Under this cover lie the elbow pivot and cables of a robot arm. Its seat is a flat rim; in mm from the elbow axis (x across, z along the arm) the rim's outline has radius 81 about (0, 0), 58 about (-16, -63) and a hollow 121 about (-135, -205), ends level at z = -190, and runs nearly straight at x = 81 to 83 on the other side. M4 threads are at (75, 5), (76, -83), (77, -172), (0, 75), (-75, 5), (-65, -81) and (-12, -173). A 1.5 mm foam gasket between them should work at 1 mm, and the cables bow up to 16 mm past the rim. Below z = -190 the arm's face slopes inward. It must keep out a 1 mm wire, and 400 are needed each year.

With seven screw seats and a curved outline, this is a moulding: ABS with a 3 mm wall.

The roof is 20 mm high, which leaves 18 mm from rim to roof for a cable bow of 16. Only 2 mm are to spare, so the elbow should be turned through its whole range under a trial cover before the mould is cut. Towards the lower end it slopes down to 7 mm, in line with the arm's own slope. The sides lean in by 1 in 4, so the part leaves its mould freely, and the roof's edges are rounded by 4 mm.

Each screw sits in a notch open to the side, on 4 mm of plastic. Below it a foot reaches 1 mm past the edge and bears on the arm's rim. The feet set the gasket's squeeze, and the clamp force does not bend the cover. The screws go in dry, at 0.6 N m. That clamps with about 750 N, or 33 MPa under a 7 mm head; much more would crush the ABS, and thread locker would crack it.

At the lower edge the leaning wall has a small upright land. The gate sits there and can be cut off flush.

The model, in build123d:

```python
"""Near elbow cover. x runs across the arm and y along it, with the elbow axis at x = 0, y = 370: y is the brief's z + 370.
The cover's edge lies on z = 0, 1 mm off the arm's rim, and the roof is toward +z."""

import functools
import math
from typing import NamedTuple
from build123d import *

UPPER_ARM = 370
DRAFT = math.tan(math.radians(1.1))  # upright cast and moulded walls lean by this
LEAD_IN = 0.5
COVER_WALL = 3
COVER_SEAT = 4
GASKET_GAP = 1
BOSS_WALL, BOSS_ROUND, NOTCH_R, NOTCH_ROUND = 2.4, 1.2, 4.2, 0.6  # the boss and the notch of a cover's screw
GATE_W, GATE_T = 8, 1.5  # a cover's edge gate
FOOT_R = {3: 2.6, 4: 3.4}
CHEEK_R = 83
TAPER_HIGH = 180
ELBOW_COVER_H, ELBOW_COVER_BEND = 20, 218
CHEEK_TOP = [(0, UPPER_ARM, CHEEK_R), (-16, 307, 60), (-135, 165, -119)]
ELBOW_COVER = [(79.5, TAPER_HIGH + 4, 5.5), *CHEEK_TOP, (-11.5, TAPER_HIGH + 4, 5.5)]
ELBOW_COVER_SCREWS = [(75, 375, 0), (76, 287, 0), (77, 198, 0), (0, 445, 90), (-75, 375, 180), (-65, 289, 200), (-12, 197, 195)]
ELBOW_COVER_GATE = ((ELBOW_COVER[0][0] + ELBOW_COVER[-1][0]) / 2, TAPER_HIGH + 0.5)
GROOVE_W = 2
X, Y, Z = Vector(1, 0, 0), Vector(0, 1, 0), Vector(0, 0, 1)


def tangents(circles):
    """For each circle: where the outline meets and leaves it, its heading as it arrives, and how far it turns there."""
    headings = [
        math.atan2(q[1] - p[1], q[0] - p[0]) - math.asin((q[2] - p[2]) / math.dist(p[:2], q[:2]))
        for p, q in zip(circles, [*circles[1:], circles[0]])]
    out = []
    for (a, b, r), before, after in zip(circles, [headings[-1], *headings], headings):
        turn = (after - before + math.pi) % math.tau - math.pi if r == 0 else (after - before) % math.tau if r > 0 else -(
            (before - after) % math.tau)
        out.append(([(a + r * math.sin(h), b - r * math.cos(h)) for h in (before, before + turn / 2, after)], before, turn))
    return out


def inset(circles, by, least=2):
    """The outline moved inward. Sharp corners stay sharp, and round ones keep the least radius."""
    out = []
    for (a, b, r), (_, heading, turn) in zip(circles, tangents(circles)):
        new = 0 if r == 0 else max(r - by, min(least, r)) if r > 0 else r - by
        shift = (new - r + by) / math.cos(turn / 2) if new != r - by else 0
        out.append((a - shift * math.sin(heading + turn / 2), b + shift * math.cos(heading + turn / 2), new))
    return out


def outline(circles):
    if len(circles) == 1:
        return Wire.make_circle(circles[0][2], Plane((*circles[0][:2], 0)))
    arcs = [points for points, _, _ in tangents(circles)]
    edges = []
    for circle, arc, following in zip(circles, arcs, [*arcs[1:], arcs[0]]):
        edges += [Edge.make_three_point_arc(*arc)] if circle[2] else []
        edges.append(Edge.make_line(arc[2], following[0]))
    return Wire(edges)


def prism(circles, axis, *levels, edge=0, parting=None, least=2):
    """A solid along X (outline in y, z), Y (x, z) or Z (x, y) through levels, each a place or (place, inset).
    parting: it is drafted from there. edge: the radius round its two ends."""
    levels = [level if isinstance(level, tuple) else (level, 0) for level in levels]
    if parting is not None:
        levels = sorted(levels + [(parting, levels[0][1])] * (levels[0][0] < parting < levels[-1][0]))
        levels = [(at, by + abs(at - parting) * DRAFT) for at, by in levels]
    plane, sign = (Plane.YZ, 1) if axis == X else (Plane.XZ, -1) if axis == Y else (Plane.XY, 1)
    wires = [
        plane.offset(sign * at)
        * outline(inset(circles, by, least) if len(circles) > 1 else [(*circles[0][:2], circles[0][2] - by)])
        for at, by in levels]
    straight = len(levels) == 2 and levels[0][1] == levels[1][1]
    solid = Solid.extrude(
        Face(wires[0]), axis * (levels[1][0] - levels[0][0])) if straight else Solid.make_loft(wires, ruled=True)
    ends = solid.faces().filter_by(Axis((0, 0, 0), axis))
    return solid.fillet(edge, [e for face in ends for e in face.edges()]) if edge else solid


def turned(*points):
    """A solid of revolution about Z from its section (radius, z)."""
    return Solid.revolve(Face(Wire.make_polygon([(r, 0, z) for r, z in points])), 360, Axis.Z)


def tube(inside, outside, z0, z1):
    return turned((inside / 2, z0), (outside / 2, z0), (outside / 2, z1), (inside / 2, z1))


PITCH = {3: 0.5, 4: 0.7, 5: 0.8, 6: 1, 8: 1.25, 10: 1.5, 12: 1.75}
CLEARANCE = {2.9: 3.2, 3: 3.4, 4: 4.5, 5: 5.5, 6: 6.6, 8: 9}


def ring(pcd, count, start=0):
    return [(pcd / 2 * math.cos(a), pcd / 2 * math.sin(a)) for a in (math.radians(start + 360 * k / count) for k in range(count))]


class Holes(NamedTuple):
    """Equal holes that open on the plane z = 0 of place, and go down from it.
    how: drill, tap, ream, mill (a round pocket), bore (a fit, with a lead-in), spot (a flat-bottomed drill),
    slot (from one point to the other), track (the same, anticlockwise round the origin) or groove (for an O-ring, d outside).
    cored: the size as cast. fine: the pitch of a fine thread. cutter: that of a track, which rounds its corners."""
    name: str
    place: Location
    points: list
    d: float
    depth: float
    how: str = "drill"
    through: bool = False
    cored: float = 0
    fine: float = 0
    cutter: float = 0

    @property
    def pitch(self):
        return self.fine or PITCH[self.d]

    def within(self, frame):
        return self._replace(place=frame.inverse() * self.place)

    @property
    def mouths(self):
        return [(self.place * Pos(*point)).position for point in self.points]

    @property
    def out(self):
        return self.place.z_axis.direction

    @property
    def drilled(self):
        """How deep the drill goes ahead of a tap or reamer in a blind hole."""
        return self.depth + (
            0 if self.through else 2 * self.pitch + 0.5 if self.how == "tap" else 1.5 if self.how == "ream" else 0)

    @property
    def arc(self):
        """The radius of a track, and the angles at which it starts and ends."""
        start, end = (math.degrees(math.atan2(b, a)) for a, b in self.points)
        return math.hypot(*self.points[0]), start, start + (end - start) % 360

    def solids(self):
        r, wall, point = self.d / 2, [], 0
        if self.how == "track":
            (radius, start, end), play = self.arc, r - self.cutter / 2
            inner, outer = ([ring(2 * (radius + by), 1, a)[0] for a in (start, (start + end) / 2, end)] for by in (-play, play))
            path = Wire([
                Edge.make_three_point_arc(*outer), Edge.make_line(outer[2], inner[2]), Edge.make_three_point_arc(*inner[::-1]),
                Edge.make_line(inner[0], outer[0])])
            return [Solid.extrude(Face(path.offset_2d(self.cutter / 2)), -Z * self.depth).moved(self.place)]
        if self.how == "groove":
            return [tube(self.d - 2 * GROOVE_W, self.d, -self.depth, 0).moved(self.place)]
        if self.how == "slot":
            return [prism([(*end, r) for end in self.points], Z, -self.depth, 0).moved(self.place)]
        if self.how in ("tap", "ream") and not self.through:
            pilot = r - (self.pitch / 2 if self.how == "tap" else 0.1)
            wall, point = [(pilot, -self.depth), (pilot, -self.drilled)], pilot * math.tan(math.radians(20))
        mouth = [(r + LEAD_IN, 0), (r, -LEAD_IN)] if self.how == "bore" else [(r, 0)]
        tool = turned((0, 0), *mouth, (r, -self.depth), *wall, (0, -self.drilled - point))
        return [tool.moved(self.place * Pos(*point)) for point in self.points]

    def threads(self):
        return [
            {"male": False, "d": self.d, "pitch": self.pitch, "from": list(p), "to": list(p - self.out * self.depth)}
            for p in self.mouths]


def cut(tables):
    """Takes the holes out of the part that is being built."""
    for table in tables:
        add(table.solids(), mode=Mode.SUBTRACT)


def notches(screws, wall, edge=0):
    """The notches that screw heads sit in; with a wall, the bosses round them."""
    out = []
    for a, b, angle in screws:
        r, (da, db) = NOTCH_R + wall, ring(30, 1, angle)[0]
        out.append(prism([(a, b, r), (a + da, b + db, r)], Z, (-5 if wall else COVER_SEAT, 0), (60, -60 * DRAFT), edge=edge))
    return out


def feet(screws, r):
    """The outlines that run from each screw out to the edge."""
    return [[(a, b, r), (a + da, b + db, r)] for a, b, angle in screws for da, db in ring(30, 1, angle)]


def shell(body, screws, m, foot=GASKET_GAP, rounded=False, gate=None, boss=BOSS_WALL):
    """A cover's outside and its room, from its body. Each screw clamps a foot, which sets the gasket's squeeze.
    rounded: so are the floors of its notches, and the corners between its bosses and its walls.
    gate: there the leaning wall has an upright land, on which the gate is cut off flush"""
    whole = body(0)
    with BuildPart() as outside:
        add(whole)
        if gate:
            with Locations(gate):
                Box(GATE_W + 2, COVER_WALL / 2, GATE_T + 1, align=(Align.CENTER, Align.MIN, Align.MIN))
        if foot:
            under = Solid.extrude(whole.faces().sort_by(Axis.Z)[0], -Z * foot)
            add([under & prism(pad, Z, -foot - 1, 1) for pad in feet(screws, FOOT_R[m])])
        add(notches(screws, 0, NOTCH_ROUND * rounded), mode=Mode.SUBTRACT)
        cut([Holes("screw", Pos(0, 0, COVER_SEAT), [s[:2] for s in screws], CLEARANCE[m], COVER_SEAT + foot)])
    with BuildPart() as room:
        add(body(COVER_WALL))
        add(notches(screws, boss), mode=Mode.SUBTRACT)
        if rounded:
            fillet([e for e in room.edges(Select.NEW) if e.bounding_box().max.Z > 0], BOSS_ROUND)
    return outside.part, room.part


def moulding(outside, room):
    with BuildPart() as piece:
        add(outside)
        add(room, mode=Mode.SUBTRACT)
    return piece.part


def elbow_cover_body(wall):
    slope, lean = (ELBOW_COVER_H - 7) / (ELBOW_COVER_BEND - TAPER_HIGH), 0.25
    roof = [
        (TAPER_HIGH - 10, -5, 0), (500, -5, 0), (500, ELBOW_COVER_H - wall, 0),
        (ELBOW_COVER_BEND + 5, ELBOW_COVER_H - 30, 30 - wall), (TAPER_HIGH - 10, 7 - 10 * slope - wall * 1.06, 0)]
    with BuildPart() as body:
        add(prism(
            ELBOW_COVER, Z, (-wall, 2 + wall * (1 - lean)), (ELBOW_COVER_H + 2, 2 + wall + lean * (ELBOW_COVER_H + 2)),
            least=5.5 - wall))
        add(prism(roof, X, -100, 100), mode=Mode.INTERSECT)
        fillet(
            [
                e for e in body.edges()
                if e.bounding_box().min.Z > 2 and len(
                    [f for f in body.faces() if any(e.is_same(k) for k in f.edges()) and f.normal_at().Z > 0.8]) == 1],
            4 - wall)
    return body.part


@functools.cache
def near_cover_shell():
    return shell(elbow_cover_body, ELBOW_COVER_SCREWS, 4, gate=ELBOW_COVER_GATE)


result = moulding(*near_cover_shell())
```
